- Drives the hollow input of a strain wave reducer (50:1) at a robot arm's shoulder, from a 20-tooth motor pulley with flanges. The ratio is 1.8:1.
- Belt: HTD 3M, 6 mm wide. Taking the end face of the reducer's input as datum, it runs from 2.5 mm above to 3.5 mm below.
- The input's end is 27 mm across, has a 14 mm bore and takes six M3 screws on a 20.5 mm circle, in threads 4.5 mm deep. The reducer's body begins 6.5 mm above the datum.
- A 12.8 mm cable tube comes down the axis to 4 mm below the datum. It doesn't turn with the input.
- The turret's floor lies 6 mm below the datum.
- The reducer is lowered with this part already on it, into a belt that is held open by hand.
- Speed: 3000 / 1.8 = 1667 rpm. Peak torque: 18 N m / (50 x 0.7) = 0.51 N m, as the reducer is about 70% efficient.
- Two per robot, 600 a year.

At 1.8:1 from 20 teeth this pulley has 36, on a 34.4 mm pitch diameter. The belt pulls only 0.51 / 0.0172 = 30 N, so height decides the shape: there are 6 mm between the input's face and the floor.

The teeth therefore continue 2.8 mm up round the reducer's input, and only 4.3 mm lie below it. That covers the belt and leaves 1.7 mm over the floor. The same skirt, bored 27 mm, centres the pulley, with 2 mm of metal under the tooth grooves.

Six M3 button screws clamp a 2.5 mm web. Their 1.65 mm heads disappear in a recess 1.8 mm deep. The 14 mm bore clears the cable tube by 0.6 mm all round.

There are no flanges, since the pulley has to drop into its belt; those on the motor pulley guide it. A 0.7 mm bevel on the lower ends of the teeth helps it in.

It is turned from 6061-T6, and the grooves are milled.

The part in build123d (millimetres):

```python
"""Reach pulley. Its seat on the reducer's input lies on z = 0."""

import math
from functools import cache
from build123d import *

BELT_PITCH = 3
BELT_LAND = 0.38
GROOVE_R, GROOVE_DEPTH, GROOVE_FLARE, GROOVE_TIP_R = 0.89, 1.28, 15, 0.3  # the HTD 3M groove; it leaves the tooth 0.02 of play
REACH_TEETH = 36
PULLEY_WEB = {"rotation": 8.5, "reach": 2.5, "shoulder": 3.5, "elbow": 9, "wrist": 5}  # from a made pulley's seat to its screws' heads
PULLEY_L = {"reach": 4.3, "elbow": 19.5, "wrist": 17.7}  # and to its far face
PULLEY_LEAD_IN = {"reach": 0.7, "elbow": 0.5}  # on those that are lowered into their belts
REACH_PULLEY_SKIRT = 2.8  # its teeth go on round the reducer's input
PULLEY_RECESS_D = {"reach": 27, "elbow": 31.5, "wrist": 38}
REDUCER_14 = dict(flange=74, flange_t=7, bolts=(64, 8), body=54, depth=26, out_z=19, in_z=-32.5, bore=14, shaft=18, out=45, out_bolts=(34, 8), out_m=3, end=27, end_bolts=(20.5, 6))  # bolts: circle, count
METRIC = {2: (2.4, 0.4, 3.8, 1.5), 2.5: (2.9, 0.45, 4.5, 2), 3: (3.4, 0.5, 5.5, 2.5), 4: (4.5, 0.7, 7, 3), 5: (5.5, 0.8, 8.5, 4), 6: (6.6, 1, 10, 5), 8: (9, 1.25, 13, 6)}
CUT = Mode.SUBTRACT
CENTRE = [(0, 0)]


def polar(r, angle):
    return r * math.cos(math.radians(angle)), r * math.sin(math.radians(angle))


def ring(d, count, start=0):
    return [polar(d / 2, start + 360 * k / count) for k in range(count)]


def down(points, z):
    """Places of screws or holes that go down from the height z."""
    return [Pos(x, y, z) for x, y in points]


def disc(d, z0, z1, at=CENTRE, mode=Mode.ADD):
    with Locations(*down(at, (z0 + z1) / 2)):
        Cylinder(d / 2, z1 - z0, mode=mode)


def layer(sketch, z0, z1, mode=Mode.ADD, plane=Plane.XY):
    extrude(plane.offset(z0) * sketch, amount=z1 - z0, dir=plane.z_dir, mode=mode)


def drill(places, d, depth, above=0):
    with Locations(*[p * Pos(0, 0, (above - depth) / 2) for p in places]):
        Cylinder(d / 2, depth + above, mode=CUT)


def clear(places, m, depth):
    drill(places, METRIC[m][0], depth, above=0.2)


def round_face(d, x=0, y=0):
    with BuildSketch() as face:
        with Locations((x, y)):
            Circle(d / 2)
    return face.sketch


def outline(corners):
    """A polygon of corners (x, y) or (x, y, radius), anticlockwise."""
    with BuildSketch() as face:
        Polygon(*[c[:2] for c in corners], align=None)
        for x, y, r in [c for c in corners if len(c) == 3 and c[2]]:
            fillet(face.vertices().sort_by_distance((x, y, 0))[0], r)
    return face.sketch


def lobe(x0, r0, x1, r1):
    """Two circles on the x axis and the tangents between them."""
    s = (r0 - r1) / (x1 - x0)
    c = math.sqrt(1 - s * s)
    (ax, ay), (bx, by) = (x0 + r0 * s, r0 * c), (x1 + r1 * s, r1 * c)
    with BuildSketch() as face:
        with BuildLine():
            Line((ax, -ay), (bx, -by))
            ThreePointArc((bx, -by), (x1 + r1, 0), (bx, by))
            Line((bx, by), (ax, ay))
            ThreePointArc((ax, ay), (x0 - r0, 0), (ax, -ay))
        make_face()
    return face.sketch


def rounded(sketch, r, where):
    """The sketch with those corners rounded for which where(corner) holds."""
    with BuildSketch() as face:
        add(sketch)
        fillet([v for v in face.vertices() if where(v)], r)
    return face.sketch


def pitch_r(teeth):
    return teeth * BELT_PITCH / (2 * math.pi)


@cache
def toothed(teeth):
    tip = pitch_r(teeth) - BELT_LAND
    centre = tip - GROOVE_DEPTH + GROOVE_R
    notched = round_face(2 * tip) - lobe(centre, GROOVE_R, centre + 1, GROOVE_R + math.sin(math.radians(GROOVE_FLARE)))
    groove = rounded(notched, GROOVE_TIP_R, lambda v: Vector(v).length > tip - 1e-3).edges().filter_by(lambda edge: edge.length < BELT_PITCH)
    first, *_, second = map(Vector, groove.vertices().sort_by(Axis.Y))
    land = Edge.make_three_point_arc(second, polar(tip, 180 / teeth), first.rotate(Axis.Z, 360 / teeth))
    with BuildSketch() as face:
        with BuildLine():
            add([edge.rotate(Axis.Z, 360 * k / teeth) for k in range(teeth) for edge in [*groove, land]])
        make_face()
    return face.sketch


def bevel_teeth(teeth, z, size):
    """A lead-in on their lower ends, which lie at the height z."""
    tip = pitch_r(teeth) - BELT_LAND
    revolve(Plane.XZ * outline([(tip - size - 1, z - 1), (tip + 1, z - 1), (tip + 1, z + size + 1)]), Axis.Z, mode=CUT)


length = PULLEY_L["reach"]
with BuildPart() as pulley:
    layer(toothed(REACH_TEETH), -length, REACH_PULLEY_SKIRT)
    bevel_teeth(REACH_TEETH, -length, PULLEY_LEAD_IN["reach"])
    disc(REDUCER_14["end"], 0, REACH_PULLEY_SKIRT, mode=CUT)
    disc(REDUCER_14["bore"], -length, 0, mode=CUT)
    disc(PULLEY_RECESS_D["reach"], -length, -PULLEY_WEB["reach"], mode=CUT)  # room for the screws' heads
    clear(down(ring(*REDUCER_14["end_bolts"]), 0), 3, length)

result = pulley.part
```
